- A pack is lashed to a wearable frame by two straps. This part is the anchor that their sewn loops go round.
- It spans two upright cheeks, each 12 mm thick, with inner faces 178 mm apart. Each cheek has a 4.5 mm hole on the part's axis, open to an M4 screw 20 mm long from outside.
- The straps are 25 mm wide and 1 mm thick, centred 60 mm either side of the middle.
- In one of its two places a flat plate lies 5.5 mm from the axis, and the webbing must pass between.
- Worst load: 700 N of pack hangs on four strap ends, so each of the two loops pulls 175 N square to the axis.
- Outdoors, wet and muddy; the webbing must not chafe.
- 200 needed yearly.

Webbing wants a smooth round bar, so I saw one from rod. The plate sets the upper size: 5.5 mm less 1 mm of webbing leaves a radius of 4.5 mm. A diameter of 8 mm keeps 0.5 mm free.

Each loop pulls 29 mm from its cheek, so the bar bends with 175 × 29 = 5.1 N m. An 8 mm round has 50 mm³, which gives 101 MPa, comfortable for 7075. A 6 mm bar would see 240 MPa and leave only 1 mm of wall round an M4 thread.

The bar is 178 mm long and fits between the cheeks, so the screws clamp it and it ties the two sides together. Each end is tapped M4, 10 mm deep; the 20 mm screw reaches 8 mm in through the 12 mm cheek. The surface is tumbled, then anodised, so no sharp edge meets the webbing.

The model, in CadQuery:

```python
"""Cross bar."""

import cadquery as cq

PITCH = {3: 0.5, 4: 0.7, 5: 0.8, 6: 1, 8: 1.25}
RAIL_Y = 95
RAIL_W = 12
CROSS_BAR_D = 8
CROSS_BAR_TAP = 10


def tap_drill(d, thread):
    """Diameter and depth of the drill for a blind thread."""
    return round(d - PITCH[d] + 0.01, 1), thread + 3 * PITCH[d]


def tapped(body, end, d, thread):
    body = body.faces(end).workplane().hole(d, thread)
    return body.faces(end).workplane().hole(*tap_drill(d, thread))


CROSS_BAR_L = 2 * RAIL_Y - RAIL_W

bar = cq.Workplane("XY").circle(CROSS_BAR_D / 2).extrude(CROSS_BAR_L / 2, both=True)
for end in ("<Z", ">Z"):
    bar = tapped(bar, end, 4, CROSS_BAR_TAP)

result = bar
```
